A rubber-tyred crawler wheel needs a hub that keeps the load close to its bearings. The datum is the face of the drive flange; positive is outward, in mm.

- Drive flange: 55.5 across, from -9 to 0, with a 31.95 pilot from 0 to 7. Four M5 threads on a 44 circle.
- The shaft's M12 nut has a 26 flange and bears on the pilot's end at 7. A socket must reach it.
- The bearing housing's nose, 55 across, ends at -10. Screw heads round it end at -30.7.
- Tyre: 47 wide, from -29 to 18. Its free bore is 64, with an inner rib 1.5 high and about 29 wide in the middle. It must be stretched about 3%.
- Loads: 1000 N radial, 550 N sideways, 31 N m.
- Wet, -40 to +40 °C.
- Needed: 80 a year.

To bring the tyre close to the bearings, the hub is a cup. Its skirt has a 58 mm bore and passes 1.5 mm outside the bearing nose. It ends at -29, clear of the screw heads.

It is turned from 6061 bar in two chuckings and anodised against the wet. The outside is 66 mm, which stretches the 64 mm tyre by 3%. A groove of 63 mm diameter, 29 mm wide, takes the tyre's rib, so the side load meets a shoulder and doesn't rely on grip alone. The two lands beside it are knurled against slip. The thinnest wall, under the groove, is 2.5 mm.

A 7 mm web sits on the flange and ends level with its pilot. Four screws carry 31 / 0.022 / 4 = 350 N each. Outside the web the rim is open to 56 mm, enough for a socket on the nut.

The model, in OpenSCAD:

```openscad
// Wheel hub. z points outward, and the drive flange's face, the brief's datum, lies at z = 40. The knurl on the two lands isn't drawn.

$fn = 96;
eps = 0.01;

TYRE_S = [11, 58];
HUB_D = 66;
HUB_FACE = 47;
RIM_BORE = 56;
HUB_BORE = 58;
HUB_GROOVE = [20, 49];
HUB_GROOVE_D = 63;
WHEEL_SCREW_R = 22;
HALF_AXLE_S = [31, 40];
HALF_AXLE_PILOT = 32;
CLEAR_5 = 5.5;

function xy(p) = [p[0], p[1]];
function unit(v) = v / norm(v);

// The corners (r, z) of a turned section; a third number breaks that corner.
function chamfered(points) =
    let (n = len(points))
    [for (i = [0 : n - 1])
        let (here = points[i], p = xy(here))
        each len(here) > 2
            ? [for (q = [points[(i + n - 1) % n], points[(i + 1) % n]])
                p + unit(xy(q) - p) * here[2]]
            : [p]];

WHEEL_HUB = [
    [HUB_BORE / 2, TYRE_S[0], 0.5],
    [HUB_D / 2, TYRE_S[0], 0.5],
    [HUB_D / 2, HUB_GROOVE[0]],
    [HUB_GROOVE_D / 2, HUB_GROOVE[0]],
    [HUB_GROOVE_D / 2, HUB_GROOVE[1]],
    [HUB_D / 2, HUB_GROOVE[1]],
    [HUB_D / 2, TYRE_S[1], 0.8],
    [RIM_BORE / 2, TYRE_S[1], 1.5],
    [RIM_BORE / 2, HUB_FACE],
    [HALF_AXLE_PILOT / 2, HUB_FACE],
    [HALF_AXLE_PILOT / 2, HALF_AXLE_S[1], 0.6],
    [HUB_BORE / 2, HALF_AXLE_S[1]]
];

module wheel_screws() {
    for (angle = [45 : 90 : 315])
        rotate([0, 0, angle])
            translate([WHEEL_SCREW_R, 0, HALF_AXLE_S[1] - eps])
                cylinder(d = CLEAR_5, h = HUB_FACE - HALF_AXLE_S[1] + 2 * eps);
}

module hub() {
    difference() {
        rotate_extrude()
            polygon(chamfered(WHEEL_HUB));
        wheel_screws();
    }
}

hub();
```
